Background: a vehicle's suspension arm swings on two pivots, each with two plastic bushes. Something must stand still inside them, so that the bolt can be tight while the arm stays free.

Requirements:
- Fits over an M10 bolt tightened to 12 kN.
- Lies between two steel plates 48 mm apart, with a nominal 2 mm shim at each end.
- Runs in bushes with a free bore of 16 mm. Pressing them into their housing takes up 0.09 mm, and their bore closes by about as much.
- The arm's housing measures 43.6 mm over the bush flanges, and must not be pinched.
- Carries 3 kN across its axis and swings 9° each way.
- Works unlubricated in rain, mud and winter road salt.
- 160 a year.

The bolt has to clamp this part and never the arm. Between the shims there is 48 - 2 × 2 = 44 mm, so that is its length. The arm measures 43.6 mm and keeps 0.4 mm of end play.

I turn it from 304 stainless bar. Rust on a plain steel surface would wear the plastic bushes, and a coating would wear through where they rub.

The outside is 15.8 mm. Once the bush bore has closed by about 0.09 mm, roughly 0.1 mm of running play remains. The bore is 10.2 mm, close enough for the bolt to locate it. A 0.5 mm chamfer at each end guides it through the bushes. Inside that chamfer the end face measures π/4 × (14.8² - 10.2²) = 90 mm², so 12 kN gives 133 MPa. That is below the yield strength of annealed 304.

CAD program (build123d, mm):

```python
"""Pivot sleeve."""

from functools import cache
from build123d import *

PIVOT_GAP = 48
SLEEVE_D = 16
SLEEVE_BORE = 10.2
SHIM_T = 2
SLEEVE_L = PIVOT_GAP - 2 * SHIM_T


def outline(points, radius=0):
    """A polygon with round corners; a point's third number is a radius of its own."""
    area = sum(a[0] * b[1] - b[0] * a[1] for a, b in zip(points, points[1:] + points[:1]))
    with BuildSketch(mode=Mode.PRIVATE) as sketch:
        Polygon(*[p[:2] for p in (points if area > 0 else points[::-1])], align=None)
        for p in points:
            if r := p[2] if len(p) > 2 else radius:
                fillet(sketch.vertices().sort_by_distance((p[0], p[1], 0))[0], r)
    return sketch.sketch


def about_x(half):
    """A whole outline from its half at +y."""
    return half + [(p[0], -p[1], *p[2:]) for p in reversed(half)]


def half_section(points):
    """The half section (radius, z[, corner radius]) of a round piece."""
    return Plane.XZ * outline(points)


@cache
def make_pivot_sleeve():
    """Its play allows for the bush closing as that is pressed in."""
    r, half = SLEEVE_D / 2 - 0.1, SLEEVE_L / 2
    with BuildPart() as part:
        revolve(half_section(about_x([(SLEEVE_BORE / 2, half), (r - 0.5, half), (r, half - 0.5)])))
    return part.part


result = make_pivot_sleeve()
```
